Design the lid for a grease-filled gear pocket in the side of a robot's hand. Take the upper gear shaft's axis as the datum. The pocket is 98 mm wide and 174 mm high, centred 54 mm below it, in a milled aluminium face that is 128 mm wide, round at the top with a 64 mm radius about the datum, and ends 147 mm below it. A flat rubber gasket, 104 × 180 mm and 2 mm thick, lies in a recess that leaves it 1.6 mm. A loose-ended gear pin stops 0.5 mm behind the face, and the lid must keep it in. Old grease has to leave here through an M10×1 screw plug with a 14 mm sealing ring. Over the datum the lid also carries a steel pad of 32 × 52 mm for a cable clamp, welded on. The hall is dusty. 400 a year.

A flat plate does all of this, and the welded pad makes it steel: S235, 6.35 mm thick, laser-cut. That thickness gives the M10×1 plug six turns of thread without a welded boss, and it keeps the lid flat between its screws.

The outline follows the cheek, 128 mm wide with a 64 mm radius on top, and stops 1 mm short of the foot. Eight M5 screws stand outside the gasket: two near the top and three down each side, 54 mm apart. The lid seats metal to metal on the face, so the recess alone sets the gasket's squeeze at 20%, however hard the screws are tightened. The same flat back holds the gear pin in.

The grease plug sits 30 mm to one side and 78 mm below the datum, clear of the clamp pad.

CAD program (FreeCAD, mm):

```python
"""Gear cover."""

import FreeCAD as App
import Part
from FreeCAD import Vector

Z = Vector(0, 0, 1)
CLEAR = {3: 3.4, 4: 4.5, 5: 5.5, 6: 6.6, 8: 9, 10: 11, 12: 13.5, 16: 17.5, 20: 22}
PLATE = 6.35
CHEEK_R = 64
SPUR_MODULE = 2
SPUR_TEETH = 27
SPUR_STEP = SPUR_MODULE * SPUR_TEETH
FORK_FOOT = -147
GEAR_COVER_SCREWS = [(s * x, y) for s in (-1, 1) for x, y in ((24, 48), (58, -6), (58, -60), (58, -114))]
GEAR_COVER_HOLES = [([(30, -SPUR_STEP - 24)], 10), (GEAR_COVER_SCREWS, CLEAR[5])]  # the first lets the grease out


def drilled(shape, patterns):
    """Cuts patterns of through holes from a plate that lies on z = 0."""
    tools = [Part.makeCylinder(d / 2, PLATE + 2, Vector(x, y, -1)) for points, d in patterns for x, y in points]
    return shape.cut(tools)


def cheek_outline(low):
    left, right = Vector(-CHEEK_R, 0, 0), Vector(CHEEK_R, 0, 0)
    arc = Part.Arc(right, Vector(0, CHEEK_R, 0), left).toShape()
    sides = Part.makePolygon([left, Vector(-CHEEK_R, low, 0), Vector(CHEEK_R, low, 0), right])
    return Part.Face(Part.Wire([arc, *sides.Edges]))


cover = cheek_outline(FORK_FOOT + 1).extrude(Z * PLATE)
cover = drilled(cover, GEAR_COVER_HOLES)

result = cover
Part.show(result)
```
